A cable duct hangs in a rack by two of these, which drop into keyholes without tools. Heights are measured from the duct's flat rear face.

1. Keyhole: eye 20 mm, slot 10 to 11 mm wide, in sheet up to 2 mm thick plus 0.07 mm of paint a face.
2. Duct: 1 mm steel with a tapped M4 hole, 2.2 mm long from the rear face. Cords lie behind it, so nothing may stick out past the thread.
3. Load: 90 N downward, if one button carries everything, and 65 N straight out of the keyhole.
4. It must come off with one tool from the rack side, because some ducts are screwed flat to rails instead.
5. It may stand at most 20 mm off the duct.
6. Black; 8,000 a year.

At 8,000 a year a mould pays better than turning a stepped stud, and black PA6-GF30 needs no paint. The shape follows the keyhole. A 17.5 mm head passes the 20 mm eye and can't pull through an 11 mm slot. A 9.5 mm neck fits the narrowest slot, and a 25 mm base bears on the sheet around it. Just outside the neck's 0.5 mm corner radii the gap is about 2.5 mm, against 2.14 mm of painted sheet, and the head's underside is a cone that leads the sheet in.

Under 90 N the neck sees 90 / 55 = 1.6 MPa in shear.

One countersunk M4x10 screw goes through the middle. Its head sits 2 mm below the button's face, clear of the rack, and its tip ends 2 mm into the 2.2 mm thread.

Two slides in the mould form the neck. Six pockets, 2 mm deep, core out the base from behind and leave a 2 mm floor, a hub round the screw and 1.2 mm ribs.

CAD program (CadQuery, mm):

```python
"""Button."""

from math import pi, radians, sin, tan
import cadquery as cq

M4_HOLE = 4.5
BASE_D, BASE_H = 25, 4
HEAD_D, HEAD_H = 17.5, 2
BUTTON_H = 10
NECK_D, NECK_H = 9.5, 2.5  # for a rack keyhole with an eye of 20 and a slot of 10 to 11, in sheet to 2
BORE_D, SCREW_TOP = 9, 8
BUTTON_WALL, RIB, RIBS = 2, 1.2, 6  # the base is cored out from behind
EDGE_R, DRAFT = 0.5, 1
THREAD_D = 4
SUNK_H = 2.2
SEAT_H = SCREW_TOP - SUNK_H + (M4_HOLE - THREAD_D) / 2  # foot of the button's countersink

slope = tan(radians(DRAFT))
# One of the pockets between hub, rim and ribs
depth = BASE_H - BUTTON_WALL
hub_r, rim_r = M4_HOLE / 2 + BUTTON_WALL, BASE_D / 2 - BUTTON_WALL
ring = (
    cq.Workplane("XZ")
    .polyline([(hub_r, 0), (rim_r, 0), (rim_r - slope * depth, depth), (hub_r + slope * depth, depth)])
    .close()
    .revolve(360, (0, 0, 0), (0, 1, 0))
)
tip = RIB / 2 / sin(pi / RIBS)  # where the flanks of two neighbouring ribs meet
half_w = (BASE_D - tip) * tan(pi / RIBS)
pocket = (
    cq.Workplane("XY")
    .polyline([(0, tip), (half_w, BASE_D), (-half_w, BASE_D)])
    .close()
    .extrude(depth, taper=DRAFT)
    .intersect(ring)
    .edges("not <Z")
    .fillet(EDGE_R)
)

button = (
    cq.Workplane("XZ")
    .polyline([
        (M4_HOLE / 2, 0), (BASE_D / 2, 0), (BASE_D / 2, BASE_H),
        (NECK_D / 2, BASE_H + slope * (BASE_D - NECK_D) / 2), (NECK_D / 2, BASE_H + NECK_H),
        (HEAD_D / 2, BUTTON_H - HEAD_H), (HEAD_D / 2, BUTTON_H), (BORE_D / 2, BUTTON_H),
        (BORE_D / 2, SEAT_H + (BORE_D - M4_HOLE) / 2), (M4_HOLE / 2, SEAT_H),
    ])
    .close()
    .revolve(360, (0, 0, 0), (0, 1, 0))
    .edges("%CIRCLE")
    .filter(lambda e: e.radius() > BORE_D / 2 + 0.01 and e.Center().z > BASE_H / 2)
    .fillet(EDGE_R)
)
for i in range(RIBS):
    button = button.cut(pocket.rotate((0, 0, 0), (0, 0, 1), i * 360 / RIBS))

result = button
```
